This lid keeps the battery and four motors down in an indoor mini drone's body. Heights are from the body's top face, radii from its centre.

The body is a disc of 17.3 mm radius with 7 mm wide arms at 0, 90, 180 and 270°, ending in 8.2 mm round cups about motor axes 29 mm out. The 6 mm motors rise 4.4 mm, their 2.2 mm noses 0.5 mm more, their 0.8 mm shafts higher still; propeller hubs start at 7.1 mm. Two posts, 20 mm out at 0 and 180° and 1.9 mm high, take 1.4 x 4 mm screws with 2.7 x 1.15 mm heads. Two 2 mm foam pads on the battery, 6.3 mm out towards 135 and 315°, each 15 mm long across that line and 3.5 mm wide, reach 2.45 mm; squeeze them by about a quarter. Thin leads enter at 45 and 225°.

A 5 x 7 mm lamp shines up at the centre; its 3.1 x 1.3 mm plug passes through first. The electronics need air. Fitters must see that 90 and 270° take clockwise propellers. Yearly need: 200,000.

One ABS moulding with 0.95 mm walls does all the holding down. It follows the body's outline, and a cap closes 0.2 mm over each motor. The 4 mm hole in the cap clears the motor's nose and shaft, and its top stays 1.5 mm under the propeller's hub.

Four ribs come down to 1.9 mm above the body's face. They press the pads by 0.55 mm, or 27%. The lamp stands in a central well, gripped by three crush ribs; a 3.6 x 2.2 mm slot in the well's floor lets its plug through.

The screws' heads sink into recesses in the arms, on bridges that bear on the posts. Twelve louvres, 8 x 1.5 mm, let air through, and notches 2 mm wide pass the leads. Raised dots on the arms at 90 and 270° mark the clockwise motors. All openings lie along the mould's pull, so it needs no slides.

The part in CadQuery (millimetres):

```python
"""Cover. z = 0 lies 19.3 mm below the body's top face."""

import math
import cadquery as cq

DECK_Z = 19.3  # the body's top face, where the cover sits
WALL = 0.95
DRAFT = 1.5
FINE_DRAFT = 0.6
MOTOR_R = 29
ARMS = (0, 90, 180, 270)  # right, rear, left, front
SENSOR_SPOKES = (45, 225)
SCREW_HEAD_H = 1.15
CLEAR_D = 1.6
LEAD_IN = 0.3
CRUSH, CRUSH_RIB_H, CRUSH_RIB_W, PUSH_PLAY = 0.2, 0.35, 0.8, 0.04
BODY_R, ARM_W, ARM_BLEND = 17.3, 7, 4
COVER_SCREW_R, SCREWED_ARMS = 20, (0, 180)  # on posts that part the motor's leads into two lanes
COVER_Z, COVER_EDGE = 23.3, 0.9
CAP_D, CAP_HOLE_D = 8.3, 4
CAP_PLAY, CAP_GAP = 0.3, 0.2  # round and over the motor
HUMP_R, HUMP_Z = 15.4, 25
COLLAR_D = 7
COLLAR_RIB_W = 0.62
PLUG_SLOT = (3.6, 2.2)  # in the floor of the lamp's well: its plug passes, and its legs end inside
SHELF_Z, SHELF_R = 21.2, 11  # underside and reach of the four ribs that keep the cell down; the well's floor is level with them
HEAD_ROOM_D, HEAD_BRIDGE_L = 3, 4.8  # the screws' heads are sunk in the arms
POST_TOP = COVER_Z - SCREW_HEAD_H - WALL
MARK_D = 1.2
MARK_H = 0.2
MARK_R = 23
LOUVRE_R, LOUVRE_L, LOUVRE_W, LOUVRES = 9.8, 8, 1.5, 12
NOTCH_W, NOTCH_H = 2, 1.3
MOTOR_D = 6
MOTOR_L = 15
MOTOR_Z = 8.7  # its rear rim
MOTOR_TOP = MOTOR_Z + MOTOR_L
LED5 = (5, 5, 7)  # without a flange
LAMP_Z = 22.5
POD_TURN = 135


def tan(angle):
    return math.tan(math.radians(angle))


def around(part, angles, r=0, z=0):
    """Copies of a part at these angles round the centre line, each with its x pointing outward."""
    copies = cq.Workplane()
    for angle in angles:
        copies = copies.add(part.translate((r, 0, z)).rotate((0, 0, 0), (0, 0, 1), angle))
    return copies


def cone(bottom_r, top_r, height):
    """A cone that stands on z = 0."""
    return cq.Workplane(obj=cq.Solid.makeCone(bottom_r, top_r, height))


def turned(*points):
    """The solid of revolution of a profile given as (radius, z)."""
    return cq.Workplane("XZ").polyline(points).close().revolve(360, (0, 0, 0), (0, 1, 0))


def crush_ribs(d, length, wide=CRUSH_RIB_W):
    """Three ribs that grip a part of diameter d, which enters at z = 0. Their crests run straight down; their flanks have draft."""
    foot = wide / 2 + length * tan(FINE_DRAFT)
    rib = (
        cq.Workplane("YZ", origin=((d - CRUSH) / 2 + CRUSH_RIB_H, 0, 0))
        .polyline([(-foot, -length), (foot, -length), (wide / 2, 0), (-wide / 2, 0)])
        .close()
        .extrude(-CRUSH_RIB_H, taper=40)
    )
    return around(rib, (0, 120, 240))


def body_outline(inset=0):
    """The round body with its four arms, in plan."""
    r, w, blend = BODY_R - inset, ARM_W / 2 - inset, ARM_BLEND + inset
    root = math.sqrt((r + blend) ** 2 - (w + blend) ** 2)  # where the arm's straight side ends
    x, y = root * r / (r + blend), (w + blend) * r / (r + blend)  # where the blend meets the round body

    plan = cq.Workplane("XY", origin=(0, 0, DECK_Z)).moveTo(root, -w)
    for angle in ARMS:
        c, s = math.cos(math.radians(angle)), math.sin(math.radians(angle))
        tip_1, tip_2, side, blend_1, blend_2, next_side = [
            (px * c - py * s, px * s + py * c)
            for px, py in [(MOTOR_R, -w), (MOTOR_R, w), (root, w), (x, y), (y, x), (w, root)]
        ]
        plan = (
            plan.lineTo(*tip_1)
            .tangentArcPoint(tip_2, relative=False)
            .lineTo(*side)
            .tangentArcPoint(blend_1, relative=False)
            .tangentArcPoint(blend_2, relative=False)
            .tangentArcPoint(next_side, relative=False)
        )
    return plan.close()


def hump(inset):
    """The low dome on the cover, or with an inset its room."""
    start, top, rim = COLLAR_D / 2 - 0.4, HUMP_Z - inset, COVER_Z - inset
    run, drop = HUMP_R - start, top - rim
    # the arc leaves the flat top with a slope of -0.05
    bulge = math.tan((math.atan2(drop, run) - math.atan(0.05)) / 2) / 2
    middle = (start + run / 2 + drop * bulge, top - drop / 2 + run * bulge)
    return (
        cq.Workplane("XZ")
        .moveTo(0, top)
        .lineTo(start, top)
        .threePointArc(middle, (HUMP_R, rim))
        .lineTo(HUMP_R, rim - 0.4)
        .lineTo(0, rim - 0.4)
        .close()
        .revolve(360, (0, 0, 0), (0, 1, 0))
    )


def cover_room():
    """The inside of the cover: body, arms, motor caps, and the notches for the sensor leads."""
    motor_room = cone((MOTOR_D + CAP_PLAY) / 2 + 0.06, (MOTOR_D + CAP_PLAY) / 2, MOTOR_TOP + CAP_GAP - DECK_Z)
    notch = cq.Workplane("XY").box(2.4, NOTCH_W, NOTCH_H, centered=(True, True, False))
    return (
        body_outline(WALL)
        .extrude(COVER_Z - WALL - DECK_Z, taper=DRAFT)
        .union(hump(WALL))
        .union(around(motor_room, ARMS, MOTOR_R, DECK_Z))
        .union(around(notch, SENSOR_SPOKES, BODY_R - WALL / 2, DECK_Z))
    )


def lamp_seat():
    """The lamp's well, open above."""
    bore, top = (LED5[0] + PUSH_PLAY) / 2, HUMP_Z + 0.3
    room = turned((0, LAMP_Z), (bore, LAMP_Z), (bore + 0.03, top - LEAD_IN), (bore + 0.2, top), (0, top))
    ribs = crush_ribs(LED5[0], top - LEAD_IN - LAMP_Z, COLLAR_RIB_W)
    return room.cut(ribs.translate((0, 0, top - LEAD_IN)))


def head_room():
    """The recess for a screw's head in an arm of the cover."""
    return cone(HEAD_ROOM_D / 2, HEAD_ROOM_D / 2 + 0.05, SCREW_HEAD_H).translate((0, 0, COVER_Z - SCREW_HEAD_H))


cap = (
    cone(CAP_D / 2 + 0.05, CAP_D / 2 - 0.05, MOTOR_TOP + CAP_GAP + WALL - DECK_Z)
    .faces(">Z")
    .edges()
    .fillet(0.7)
)

shelf_start = COLLAR_D / 2 - WALL / 2
shelf = (
    cq.Workplane("XY", origin=(0, 0, HUMP_Z))
    .polarArray((shelf_start + SHELF_R) / 2, 0, 360, 4)
    .rect(SHELF_R - shelf_start, WALL + 0.05)
    .extrude(SHELF_Z - HUMP_Z, taper=FINE_DRAFT)
    .intersect(turned((0, SHELF_Z), (HUMP_R, SHELF_Z), (HUMP_R, COVER_Z - WALL / 3), (0, HUMP_Z)))
)

cover = (
    body_outline()
    .extrude(COVER_Z - DECK_Z, taper=DRAFT)
    .faces(">Z")
    .edges()
    .fillet(COVER_EDGE)
    .union(hump(0))
    .union(around(cap, ARMS, MOTOR_R, DECK_Z))
    .cut(cover_room())
)

# bridges under the screws' heads
bridge = (
    cq.Workplane("XY", origin=(0, 0, COVER_Z - WALL / 2))
    .rect(HEAD_BRIDGE_L, ARM_W - WALL)
    .extrude(POST_TOP - COVER_Z + WALL / 2, taper=DRAFT)
)
screw_hole = cq.Workplane("XY", origin=(0, 0, POST_TOP)).circle(CLEAR_D / 2).extrude(WALL)
cover = (
    cover.union(around(bridge, SCREWED_ARMS, COVER_SCREW_R))
    .cut(around(head_room(), SCREWED_ARMS, COVER_SCREW_R))
    .cut(around(screw_hole, SCREWED_ARMS, COVER_SCREW_R))
)

openings = (
    cq.Workplane("XY", origin=(0, 0, HUMP_Z + 1))
    .polarArray(LOUVRE_R, 180 / LOUVRES, 360, LOUVRES)
    .slot2D(LOUVRE_L, LOUVRE_W)
    .polarArray(MOTOR_R, 0, 360, len(ARMS))
    .circle(CAP_HOLE_D / 2)
    .extrude(COVER_Z - WALL - HUMP_Z - 1, taper=DRAFT)
)
cover = cover.cut(openings).union(shelf)

# the lamp's well, with its collar
well = turned(
    (0, SHELF_Z),
    (COLLAR_D / 2 - 0.08, SHELF_Z),
    (COLLAR_D / 2, HUMP_Z - WALL / 2),
    (COLLAR_D / 2 - 0.2, HUMP_Z + 0.3),
    (0, HUMP_Z + 0.3),
)
plug_slot = (
    cq.Workplane("XY", origin=(0, 0, SHELF_Z))
    .placeSketch(cq.Sketch().rect(*PLUG_SLOT, angle=POD_TURN).vertices().fillet(LEAD_IN))
    .extrude(LAMP_Z - SHELF_Z, taper=DRAFT)
)
cover = cover.union(well).cut(lamp_seat()).cut(plug_slot)

mark = cone(MARK_D / 2, MARK_D / 2 - MARK_H, MARK_H)
cover = cover.union(around(mark, ARMS[1::2], MARK_R, COVER_Z))

result = cover
```
